House a bought camera under a toy quadcopter. Datum: craft centre at table level, z up, nose -y; mm.

- Sensor block 9.7 square, 1.6 thick, with an 8.6 barrel. The lens axis passes (0, -24.2, 9.3), aimed 7 degrees down. A foam disc, 5 across and squeezed to 2.2, needs a wall behind the block.
- Wi-Fi board 18 x 27 x 0.8, centred at y -2, underside z 9.7, giving off 0.8 W. Foam presses it from above. A ribbon joins the two.
- Leads and antenna leave rearward above the board, x 0.7 to 7.1.
- The lid, 24.6 x 35, centred at y -2, has its underside at z 12.7 and a cap over the lens at z 17. Four outward barbs, 3 wide and 0.75 proud of x ±11.1, sit at y -14 and 10 with tops at z 10.9. Each is on a blade 1 thick, whose tip reaches down to z 8.5. As it snaps in, the barb swings 0.55 inward and the tip up to 1.25.

The craft's body starts behind y -20.8. Stay off the table. Two-part mould, 50,000 a year.

An ABS box matches the lid's 24.6 x 35 mm outline, with 1 mm walls and its floor at z 8.2. A head 12.4 mm wide stands in front, its face tilted 7 degrees. The head ends 0.8 mm above the table.

The face has a 9 mm slot, open at the top, so the barrel slides down into place and the mould needs no slide. Two ledges carry the sensor block. The head's back wall rises to z 10.7 behind the foam disc, and the ribbon passes over it.

Four ribs form a nest with 0.2 mm round the Wi-Fi board and hold it 0.5 mm off the floor. Five floor slots, 1.6 x 13 mm, and three vents in each side let its heat out; the temperature is to be tested.

The lid's barbs catch in four windows that run through the floor and up the side walls to z 10.9. They are therefore moulded from below, and they leave the barbs room to swing. A notch in the rear wall lets the leads out.

The part in FreeCAD (millimetres):

```python
"""Camera holder."""

import FreeCAD as App
import Part
from FreeCAD import Vector
from math import cos, radians, sin, tan

DRAFT = 1
SLOPE = tan(radians(DRAFT))
WALL, INSIDE_R = 1.0, 0.4
FIT = 0.2  # clearance between mouldings, each of which holds 0.1
BELLY_Z = 14.9
PLATE = 1.2
TRAY_W = 41.6
TAPE_T = 1
BOX_W, BOX_FRONT, BOX_REAR, BOX_Z = 24.6, -19.5, 15.5, 8.2
BOX_Y = (BOX_FRONT + BOX_REAR) / 2
LID_Z = BELLY_Z - TAPE_T - PLATE
BOX_TOP = LID_Z - FIT  # the cushions hold the box this far off its lid, tight against the four barbs
HEAD_W, HEAD_Z, HEAD_RIM_Z, HEAD_TOP, HEAD_FRONT, HEAD_BACK, HEAD_TILT = 12.4, 0.8, 16.8, 18.5, -25.3, -17.9, 7
RISER_Y = -TRAY_W / 2 - FIT
STEP_Y = RISER_Y - FIT
LENS_Z, LENS_SLOT, LENS_SLOT_DROP, SLOT_DRAFT = 9.3, 9, 2.6, 0.5
SENSOR_W = 9.7
BACKING_Z = 10.7
CLIP_AT = 12
CLIP_W = 3
CLIP_Z = 10.9
CLIP_X = BOX_W / 2 - WALL - FIT
CLIP_SWING = 1.25  # room in the floor's window behind each clip, whose tip swings further than its barb as the blade twists
WIFI_W, WIFI_L, WIFI_T, WIFI_Z, NEST_AT, NEST_RIB = 18, 27, 0.8, 9.7, 8.2, 0.9
WIFI_LEADS_X, WIFI_ANTENNA_X = (1.2, 2.4, 3.6), 6.6
EXIT_X, EXIT_W, EXIT_Z = (WIFI_LEADS_X[0] + WIFI_ANTENNA_X) / 2, 7, WIFI_Z + WIFI_T  # notch for the lead and the antenna
VENT_W, VENT_L, VENT_PITCH, SIDE_VENT_W, SIDE_VENT_PITCH = 1.6, 13, 2.9, 3, 4.8  # cool the Wi-Fi board


def head_placement(behind=0.0):
    """The camera head's tilted face, with its origin on the lens axis: x across, y up, z forward."""
    y = HEAD_FRONT + (HEAD_TOP - LENS_Z) * tan(radians(HEAD_TILT))
    face = App.Placement(Vector(0, y, LENS_Z), App.Rotation(Vector(1, 0, 0), 90 + HEAD_TILT))
    return face * App.Placement(Vector(0, 0, -behind), App.Rotation())


def head_y(z, behind=0.0):
    return HEAD_FRONT + (HEAD_TOP - z) * tan(radians(HEAD_TILT)) + behind / cos(radians(HEAD_TILT))


def rounded_rectangle(width, front, back, z, r):
    """A level wire, centred across x, from front to back in y."""
    x, up = width / 2, Vector(0, 0, 1)
    return Part.Wire([
        Part.makeLine(Vector(-x + r, front, z), Vector(x - r, front, z)),
        Part.makeCircle(r, Vector(x - r, front + r, z), up, 270, 360),
        Part.makeLine(Vector(x, front + r, z), Vector(x, back - r, z)),
        Part.makeCircle(r, Vector(x - r, back - r, z), up, 0, 90),
        Part.makeLine(Vector(x - r, back, z), Vector(-x + r, back, z)),
        Part.makeCircle(r, Vector(-x + r, back - r, z), up, 90, 180),
        Part.makeLine(Vector(-x, back - r, z), Vector(-x, front + r, z)),
        Part.makeCircle(r, Vector(-x + r, front + r, z), up, 180, 270),
    ])


def centred_box(width, length, height, x, y, z):
    """A box centred on x and y, standing on z."""
    return Part.makeBox(width, length, height, Vector(x - width / 2, y - length / 2, z))


def side_prism(points, x, width):
    """A prism from a profile of (y, z) points, centred on x."""
    corners = [Vector(x - width / 2, y, z) for y, z in points]
    return Part.Face(Part.makePolygon(corners + corners[:1])).extrude(Vector(width, 0, 0))


def camera_body(inset=0.0):
    """The camera holder's box and head as a solid; with an inset, the room inside it."""
    sections = []
    for z in (BOX_Z + inset, BOX_TOP):
        lean = (BOX_TOP - z) * SLOPE
        sections.append(rounded_rectangle(BOX_W - 2 * (inset + lean), BOX_FRONT + inset + lean, BOX_REAR - inset - lean, z, (0.6 if inset else 0.8) - lean))
    box = Part.makeLoft(sections, True, True)
    bottom = [e for e in box.Edges if e.CenterOfMass.z < BOX_Z + inset + 0.01]
    box = box.makeFillet(INSIDE_R if inset else 0.6, bottom)

    sections = []
    for z in (HEAD_Z + inset, HEAD_RIM_Z):
        lean = (HEAD_RIM_Z - z) * SLOPE + inset
        sections.append(rounded_rectangle(HEAD_W - 2 * lean, head_y(z, inset), HEAD_BACK - lean, z, 0.1 if inset else 0.6))
    head = Part.makeLoft(sections, True, True)
    head = head.cut(Part.makeBox(BOX_W, BOX_W, BOX_W, Vector(-BOX_W / 2, STEP_Y, BOX_TOP)))
    return head.fuse(box).removeSplitter()


def box_windows():
    """Windows through the floor and up each side wall: the lid's clips catch in the four at the ends, and those between are vents."""
    windows = []
    for x in (-BOX_W / 2, BOX_W / 2):
        for y in (BOX_Y - CLIP_AT, BOX_Y + CLIP_AT):
            windows.append(centred_box(2 * (BOX_W / 2 - CLIP_X + WALL + CLIP_SWING), CLIP_W + 2 * FIT, CLIP_Z - BOX_Z, x, y, BOX_Z))
        for i in (-1, 0, 1):
            windows.append(centred_box(4 * WALL, SIDE_VENT_W, CLIP_Z - BOX_Z, x, BOX_Y + i * SIDE_VENT_PITCH, BOX_Z))
    return windows


floor = BOX_Z + WALL
holder = camera_body().cut(camera_body(WALL))

# The head's back wall rises into the box behind the sensor's cushion, and the ribbon passes over it
backing = Part.makeBox(HEAD_W, WALL, BACKING_Z - floor, Vector(-HEAD_W / 2, HEAD_BACK - WALL, floor))
holder = holder.fuse(backing).removeSplitter()
front = HEAD_BACK - WALL
holder = holder.cut(side_prism([(front - 0.3, BACKING_Z - 0.8), (front + 0.3, BACKING_Z), (HEAD_BACK, BACKING_Z), (HEAD_BACK, BOX_TOP), (front - 0.3, BOX_TOP)], 0, SENSOR_W))

# The lens barrel slides down a slot in the face
foot, mouth = LENS_SLOT / 2, LENS_SLOT / 2 + HEAD_TOP * tan(radians(SLOT_DRAFT))
barrel = Part.makeCircle(LENS_SLOT / 2, Vector(0, -LENS_SLOT_DROP, 0), Vector(0, 0, 1), 180, 360)
sides = Part.makePolygon([Vector(x, y - LENS_SLOT_DROP, 0) for x, y in ((foot, 0), (mouth, HEAD_TOP), (-mouth, HEAD_TOP), (-foot, 0))])
slot = Part.Face(Part.Wire([barrel] + sides.Edges)).extrude(Vector(0, 0, -WALL - 0.6))
holder = holder.cut(slot.transformed(head_placement(-0.5).toMatrix()))

# Two ledges carry the sensor block
ledge = LENS_Z - SENSOR_W / 2 * cos(radians(HEAD_TILT)) + WALL * sin(radians(HEAD_TILT))
back = HEAD_BACK - WALL + 0.3
profile = [(head_y(HEAD_Z + 0.5, WALL), HEAD_Z + 0.5), (back - 0.2, HEAD_Z + 0.5), (back, ledge + (back - head_y(ledge, WALL)) * tan(radians(HEAD_TILT))), (head_y(ledge, WALL), ledge)]
holder = holder.fuse([side_prism(profile, side * SENSOR_W / 2, 2 * 0.45) for side in (-1, 1)]).removeSplitter()

# Four ribs make a nest for the Wi-Fi board
ribs = []
for side in (-1, 1):
    ribs.append(centred_box(NEST_RIB, BOX_REAR - BOX_FRONT - WALL, WIFI_Z + WIFI_T - floor, side * NEST_AT, BOX_Y, floor))
    ribs.append(centred_box(BOX_W - WALL, NEST_RIB, WIFI_Z + WIFI_T - floor, 0, BOX_Y + side * NEST_AT, floor))
holder = holder.fuse(ribs).removeSplitter()
holder = holder.cut(centred_box(WIFI_W + 2 * FIT, WIFI_L + 2 * FIT, WIFI_T, 0, BOX_Y, WIFI_Z))
holder = holder.cut(box_windows())

vents = []
for i in range(-2, 3):
    x, r = i * VENT_PITCH, VENT_W / 2
    y1, y2 = BOX_Y - VENT_L / 2 + r, BOX_Y + VENT_L / 2 - r
    outline = Part.Wire([
        Part.makeLine(Vector(x + r, y1, BOX_Z), Vector(x + r, y2, BOX_Z)),
        Part.makeCircle(r, Vector(x, y2, BOX_Z), Vector(0, 0, 1), 0, 180),
        Part.makeLine(Vector(x - r, y2, BOX_Z), Vector(x - r, y1, BOX_Z)),
        Part.makeCircle(r, Vector(x, y1, BOX_Z), Vector(0, 0, 1), 180, 360),
    ])
    vents.append(Part.Face(outline).extrude(Vector(0, 0, WALL)))
holder = holder.cut(vents)
holder = holder.cut(centred_box(EXIT_W, 3 * WALL, LID_Z, EXIT_X, BOX_REAR, EXIT_Z))

result = holder.removeSplitter()
Part.show(result)
```
